On a gym machine, a horizontal 75 × 50 mm box tube with 3 mm walls and 5 mm corner radii ties two plate-storage uprights to the column. Each upright ends in a flange, 165 × 75 × 6 mm with 11 mm holes 125 mm apart along the tube, which must bolt to one of the tube's 75 mm high sides. The tube already has 11 mm clearance holes at those places, but its inside can't be reached. The part provides the seat and the hold for M10 × 20 bolts there, one part per side, 600 a year. Stored plates pull each joint outward with about 0.5 kN; the tower can add about 0.7 kN along the tube.

A 3 mm wall holds only two turns of M10 thread, and no nut can be fitted inside. A welded pad with tapped holes solves both, and lets each upright be fitted or removed without disturbing the other.

The pad is 10 mm thick, one bolt diameter of thread. An M10 × 20 bolt passes a 2 mm washer and the 6 mm flange, fills the thread and ends 2 mm beyond, in the tube's clearance hole. The forces are small for two M10 bolts, so S235 is enough.

It is as long as the flange, 165 mm, but 65 mm high. That is the flat part of the tube's side between the corner radii, so it sits without rocking and leaves a ledge for the weld above and below.

The outline is laser-cut; the holes are drilled and tapped afterwards for a clean thread, and masked when the tube is powder-coated.

The part in FreeCAD (millimetres):

```python
"""Connector pad."""

import FreeCAD as App
import Part
from FreeCAD import Vector

WIDE = 75
TUBE_R = 5
FLANGE_L, FLANGE_PITCH = 165, 125
PAD_T = 10

length = FLANGE_L
width = WIDE - 2 * TUBE_R
thickness = PAD_T
d = 10

pad = Part.makeBox(length, width, thickness, Vector(-length / 2, -width / 2, 0))
vertical_edges = [
    e for e in pad.Edges
    if abs(e.Vertexes[0].Z - e.Vertexes[1].Z) > thickness / 2
]
pad = pad.makeFillet(TUBE_R, vertical_edges)

holes = [
    Part.makeCylinder(d / 2, thickness, Vector(x, 0, 0))
    for x in (-FLANGE_PITCH / 2, FLANGE_PITCH / 2)
]

result = pad.cut(holes)
Part.show(result)
```
